At each corner of a four-wheel-steered tractor one piece joins the wheel spindle, a drive motor and the brake to two 45 mm kingpins; 20 are made a year, and left and right should not differ. From the crossing of wheel axis and kingpin axis (x fore and aft, y along the kingpins, z outboard): bushes 55 mm outside and 42 mm long end at y ±189.5, beside 45 × 65 mm thrust bearings that sit at ±190; the spindle's flange lies at z 40, with a 180 mm spigot and eight M16 on a 215 mm circle; the 260 mm motor enters from inboard up to z 15, with a 180 mm spigot on to z 20, its ears at z −40 on M12 at (140, ±66) and (−152, ±28); the brake has M16 at (−220, ±45); a steering arm sits at y 150 or −150, on M16 at x 124, z ±21, and 14 mm dowels at x 91 and 158, z 0. A kingpin carries up to 31 kN, in mud.

Spindle and ear faces lie 80 mm apart, so the knuckle is 80 mm thick: flame-cut from 90 mm S355 plate, which leaves 5 mm to mill off each face, and then milled from four sides.

A 266 mm pocket from inboard clears the motor by 3 mm all round. It leaves a 24.5 mm web, which takes the spindle's M16 threads; a 180 mm bore through the web centres both the spindle and the motor. The motor's four threads lie outside the pocket, so the motor comes off while spindle and wheel stay.

The bush bores are 44 mm deep and stop 13 mm short of the pocket, with 12.5 mm of steel on each side. At 31 kN the bush sees 31,000 / (45 × 42) = 16 MPa. The thrust bearings' balls run on a circle of about 55 mm, but the chamfered bore leaves lug face only from 57 mm outward, and a bush that ends at y ±189.5 stops 0.5 mm short of the washer. So the bushes are to be pressed in flush with the lugs, at y ±190, 0.5 mm farther out than given, and carry the washer inside its track too. The chamfers of bush and bore leave a groove about 2 mm wide under the track, which the 4 mm washer bridges. A press fit alone might let the bush creep inward under this load, so the bore is 55 mm wide for 42 mm only, and the bush rests on a ledge; the last 2 mm are 47 mm wide and clear the kingpin's end. With the bush in, a light cut levels it with the lug, and the bearing's shim makes up for the cut. A cross hole at each bush takes a grease nipple, and a 6 mm hole at the bottom of each bore can hold a sensor shaft.

Both shoulders, at y ±150, carry the same two M16 threads and two 14 mm dowel holes. Turned over, the piece fits the other side, so one shape serves all four corners.

The model, in build123d:

```python
"""Knuckle."""

import math
from build123d import *

UP = (0, 0, 1)
DOWN = (0, 0, -1)
CUT = Mode.SUBTRACT
BOTH = (-1, 1)


def sin(degrees):
    return math.sin(math.radians(degrees))


def cos(degrees):
    return math.cos(math.radians(degrees))


def polar(radius, degrees, centre=(0, 0)):
    return centre[0] + radius * cos(degrees), centre[1] + radius * sin(degrees)


def circle_of(diameter, count, start=0):
    return [polar(diameter / 2, start + 360 * k / count) for k in range(count)]


PITCH = {3: 0.5, 6: 1, 8: 1.25, 10: 1.5, 12: 1.75, 16: 2, 20: 2.5}
CLEAR = {3: 3.4, 6: 6.6, 8: 9, 10: 11, 12: 13.5, 16: 17.5, 20: 22}
KNUCKLE_T, KNUCKLE_LUG, KNUCKLE_SHOULDER = 80, 190, 150
SHOULDER_X, LUG_X = (175, 76), (62, -55)  # the ends of its milled faces
KNUCKLE_HALF = (*((x, KNUCKLE_SHOULDER) for x in SHOULDER_X), (LUG_X[0], KNUCKLE_SHOULDER - 10, 7), *((x, KNUCKLE_LUG) for x in LUG_X), (-140, 95, 60), (-245, 72, 15))
MOTOR_POCKET = 266
POCKET_Z = 15.5
SPIGOT, FLANGE_PCD = 180, 215  # spigots of spindle and motor; bolt circle of the spindle
SPINDLE_BOLTS = circle_of(FLANGE_PCD, 8, 22.5)
EAR_BOLTS = [(x, side * y) for x, y in ((140, 66), (-152, 28)) for side in BOTH]
ARM_BOLTS, ARM_DOWELS, ARM_DOWEL = ((124, -21), (124, 21)), ((91, 0), (158, 0)), (14, 40)  # (x, z) on both shoulders
CALIPER_BOLTS = ((-220, -45), (-220, 45))
KING_BUSH = 55
KING_BUSH_L = 42
KING_BORE_L = 44
KING_END_BORE = 47  # clears the kingpin's end, and leaves a ledge under the bush
SENSOR_SHAFT = 6
SENSOR_ROOT = 137
KING_GREASE = KNUCKLE_LUG - KING_BUSH_L / 2
DOWEL_PRESS = 0.04
SENSOR_SEAT = SENSOR_SHAFT + 0.03


def outline(points):
    """A sketch through corners (x, y), or (x, y, radius) where they are rounded."""
    with BuildSketch() as sketch:
        Polygon(*(p[:2] for p in points), align=None)
        for radius in sorted({p[2] for p in points if p[2:]}):
            fillet([v for v in sketch.vertices() if any(p[2:] == (radius,) and math.dist((v.X, v.Y), p[:2]) < 1e-4 for p in points)], radius)
    return sketch.sketch


def plate(points, thickness, z=0, mode=Mode.ADD):
    extrude(Pos(0, 0, z) * outline(points), thickness, dir=UP, mode=mode)


def rods(diameter, length, points, along=UP, mode=Mode.ADD):
    add([Solid.make_cylinder(diameter / 2, length, Plane(Vector(p), z_dir=along)) for p in points], mode=mode)


def holes(diameter, points):
    """Through holes along z."""
    with Locations(*points):
        Cylinder(diameter / 2, 4000, mode=CUT)


def tapped(size, depth, points, along=DOWN, pitch=None):
    """Blind tapped holes, drilled three pitches deeper."""
    pitch = pitch or PITCH[size]
    rods(size - pitch, depth + 3 * pitch, points, along, CUT)
    rods(size, depth, points, along, CUT)


def knuckle_outline():
    return [*KNUCKLE_HALF, *((x, -y, *r) for x, y, *r in KNUCKLE_HALF[::-1])]


with BuildPart() as knuckle:
    plate(knuckle_outline(), KNUCKLE_T, -KNUCKLE_T / 2)
    rods(MOTOR_POCKET, KNUCKLE_T, [(0, 0, POCKET_Z)], DOWN, CUT)
    holes(SPIGOT, [(0, 0)])
    for end in BOTH:
        rods(KING_BUSH, KING_BUSH_L, [(0, end * KNUCKLE_LUG)], (0, -end, 0), CUT)  # the bush sits flush with the lug
        rods(KING_END_BORE, KING_BORE_L, [(0, end * KNUCKLE_LUG)], (0, -end, 0), CUT)
    mouths = lambda e: e.is_closed and (e.radius == SPIGOT / 2 or abs(e.arc_center.Y) > KNUCKLE_LUG - 1 or e.arc_center.Z < 1 - KNUCKLE_T / 2)
    chamfer(knuckle.edges().filter_by(GeomType.CIRCLE).filter_by(mouths), 1)
    for end in BOTH:
        rods(SENSOR_SEAT, KING_BORE_L, [(0, end * SENSOR_ROOT)], (0, end, 0), CUT)
        rods(10, KNUCKLE_T / 2, [(0, end * KING_GREASE)], DOWN, CUT)  # grease nipple
        tapped(16, 30, [(x, end * KNUCKLE_SHOULDER, z) for x, z in ARM_BOLTS], (0, -end, 0))
        rods(ARM_DOWEL[0] - DOWEL_PRESS, ARM_DOWEL[1] / 2 + 3, [(x, end * KNUCKLE_SHOULDER, z) for x, z in ARM_DOWELS], (0, -end, 0), CUT)
    holes(16, SPINDLE_BOLTS)
    tapped(12, 24, [(*p, -KNUCKLE_T / 2) for p in EAR_BOLTS], UP)
    holes(CLEAR[16], CALIPER_BOLTS)

result = knuckle.part
```
